Each corner of a server cabinet needs one piece that passes its weight to a levelling foot and carries a caster. It fits into the open underside of a steel channel, 63.4 mm wide inside. Positions run along the channel's centre line from the inner face of its end wall.

- Caster: centre at 50.7; four M6 x 10 screws on a pattern 48 across by 56 along; mounting plate 3.5 thick.
- Site floor bracket: one M10 screw at 114.7.
- Levelling foot: M12 stem at 154.7, in a 19 mm square weld nut on the underside.
- Load: up to 2,810 N upward at the foot, when two feet on a diagonal carry the loaded cabinet.
- All screws enter from below, and the space above is closed once the ring is welded.

Dry indoor use. 4,000 a year.

Because nobody can reach a nut inside the closed channel, the plate itself must hold the threads. It is S235 steel, laser-cut, drilled and tapped, then painted after welding.

At 63.2 mm wide it drops between the channel walls with 0.2 mm to spare and is welded along them. Its 175 mm length takes in all three fixings and leaves 20 mm beyond the foot's centre.

Thickness follows from the foot. Across the channel, 2,810 × 63.2 / 4 = 44.4 N m. I count on a strip 50 mm long, less the 13.5 mm stem hole. At 6.35 mm thick that gives 245 mm³ and 181 MPa, below the 235 MPa yield. A 5 mm plate would reach about 292 MPa.

The same thickness gives the M10 thread four turns. A caster screw has 6.5 mm left after the mounting plate, which uses the whole M6 thread.

The model, in OpenSCAD:

```openscad
/*
Foot plate. The origin is the centre of its underside, and Z points up.

+Y points to the channel's end wall, whose inner face lies at y = 87.5.
PLATE_Y, CASTER_Y, FOOT_Y and ANCHOR_Y are measured from the middle of the cabinet's depth.
*/

$fn = 96;

HEAVY = 2.28;
CLEARANCE_12 = 13.5;
DEPTH = 1000;
PLATE_W = 63.2;
PLATE_L = 175;
PLATE_T = 6.35;
PLATE_Y = DEPTH / 2 - HEAVY - PLATE_L / 2;
CASTER_Y = 447;
FOOT_Y = 343;
CASTER_HOLES = [48, 56];
ANCHOR_Y = 383;  // an M10 thread under each corner takes the optional floor bracket or stabiliser

CASTER_TAP = 6;
ANCHOR_TAP = 10;

module plate() {
    linear_extrude(PLATE_T)
        difference() {
            square([PLATE_W, PLATE_L], center = true);

            translate([0, FOOT_Y - PLATE_Y])
                circle(d = CLEARANCE_12);

            for (x = [-1, 1], y = [-1, 1])
                translate([x * CASTER_HOLES[0] / 2, CASTER_Y - PLATE_Y + y * CASTER_HOLES[1] / 2])
                    circle(d = CASTER_TAP);

            translate([0, ANCHOR_Y - PLATE_Y])
                circle(d = ANCHOR_TAP);
        }
}

plate();
```
